- Grips a cable harness at each end of a robot's outside conduit, so that pull and flexing do not reach the plugs.
- Harness: 14 mm across, with wider plugs already fitted.
- Seat: a round recess, 43.6 mm in diameter and 7.7 mm deep, closed by a flat flange. The passage on either side is 38 mm in diameter.
- About 90 l/min of purge air must pass along the conduit, losing less than 0.5 kPa at each end.
- Two per robot, 600 a year.

The plugs are larger than the cable bundle, so the bush has to open. It is a disc of NBR with a 14 mm hole and one slit to the rim, cut by laser from 8 mm sheet.

The squeeze comes from the seat. The disc is 44 mm across in a 43.6 mm recess and 0.3 mm thicker than the recess is deep. Pushing it in shuts the 1 mm slit, and closing the flange presses the rubber on the cables.

Air passes through three 7 mm holes on a 27 mm circle. They reach 17 mm from the centre, inside the 19 mm radius of the passage, so nothing covers them. Their 115 mm² gives 13 m/s and a loss of about 0.3 kPa. The slit runs midway between two of them, and 3 mm of rubber stays round the bundle.

CAD program (FreeCAD, mm):

```python
"""Harness bush."""

import math
import FreeCAD as App
import Part
from FreeCAD import Vector


def polar(radius, angle):
    return radius * math.cos(math.radians(angle)), radius * math.sin(math.radians(angle))


def circle_of(diameter, count, first=0):
    return [polar(diameter / 2, first + 360 * k / count) for k in range(count)]


BUNDLE_D, BUSH, BUSH_VENTS = 14, (44, 8), (7, 27)  # at each end of the conduit a split bush grips the harness; purge air returns through its vents

bush = Part.makeCylinder(BUSH[0] / 2, BUSH[1])
bore = Part.makeCylinder(BUNDLE_D / 2, BUSH[1])
split = Part.makeBox(BUSH[0], 1, BUSH[1], Vector(0, -0.5, 0))
vents = [Part.makeCylinder(BUSH_VENTS[0] / 2, BUSH[1], Vector(x, y, 0))
         for x, y in circle_of(BUSH_VENTS[1], 3, 60)]

result = bush.cut([bore, split] + vents).removeSplitter()
Part.show(result)
```
